Each cuvette pocket in our instrument needs a spring that pushes the cuvette into the far corner, so that it always stands in the same place in the beam. There are nine pockets, which makes 27,000 springs a year.

Datum: the fixing screw's axis, at the underside of its 5.2 mm boss. A 2.2 mm screw enters from below. The pocket's centre is 17.5 mm away. The cuvette, 12.5 mm square, comes down from above with one corner towards the screw, 8.8 mm from it. Its floor ends 24.5 mm below the datum, and the beam passes 16 mm below.

The spring works in a slot through the pocket's corner, which narrows to 4 mm wide at 19 mm down.

Push with 3 to 6 N at beam height. Inserting the cuvette may take 3 N in all. Glass must not be scratched, and samples get spilt here.

At 27,000 a year a progressive die pays, and a leaf is the natural stamped spring. Stainless 301 in spring temper survives the spills.

A 6 mm square eye with a 2.5 mm hole is screwed under the boss. From it a strip 3.5 mm wide and 0.5 mm thick turns down into the slot, with 0.25 mm to spare on each side at its tip.

The leg leans 11° towards the cuvette, so the glass meets it gradually. Its knee lies 16 mm down, at beam height, and stands 1.1 mm into the cuvette's corner. Below that the tip turns away, which keeps the cut end off the glass.

With a stiffness of about 3.5 N/mm, the push is 3.5 x 1.1, or about 4 N. The moment at the eye is 4 x 15.7 = 63 N mm, and over the strip's 0.146 mm³ that is 430 MPa, comfortable for spring-hard 301. The bends have a 3 mm inside radius, six thicknesses, so they do not crack.

CAD program (OpenSCAD, mm):

```openscad
// Cell spring.

$fn = 96;

CLEAR = 2.5;
LEAF_T = 0.5;
LEAF_W = 3.5;
LEAF_R = 3;
LEAF_EYE = 6;
LEAF_RUNS = [4, 12.7, 2.2];
LEAF_BENDS = [79, 39];  // its knee stands 1.1 into the cell's corner
eps = 0.01;

// Unit vectors along the leaf and out of its bends, once it has turned down by a.
function along(a) = [cos(a), -sin(a)];
function out(a) = [sin(a), cos(a)];

// One face of the leaf, at radius r in both bends.
function side(r) =
    let (
        a1 = LEAF_BENDS[0],
        a2 = a1 + LEAF_BENDS[1],
        c1 = [LEAF_RUNS[0], -LEAF_T - LEAF_R],
        c2 = c1 + LEAF_RUNS[1] * along(a1)
    )
    concat(
        [[0, c1[1] + r]],
        [for (a = [0:a1]) c1 + r * out(a)],
        [for (a = [a1:a2]) c2 + r * out(a)],
        [c2 + r * out(a2) + LEAF_RUNS[2] * along(a2)]
    );

function reversed(v) = [for (i = [len(v) - 1:-1:0]) v[i]];

module leaf() {
    rotate([90, 0, 0])
        linear_extrude(LEAF_W, center = true)
            polygon(concat(side(LEAF_R + LEAF_T), reversed(side(LEAF_R))));
}

module bore(d, z0, z1) {
    translate([0, 0, z1 - eps])
        cylinder(d = d, h = z0 - z1 + 2 * eps);
}

difference() {
    union() {
        leaf();
        translate([-LEAF_EYE / 2, -LEAF_EYE / 2, -LEAF_T])
            cube([LEAF_EYE, LEAF_EYE, LEAF_T]);
    }
    bore(CLEAR, 0, -LEAF_T);
}
```
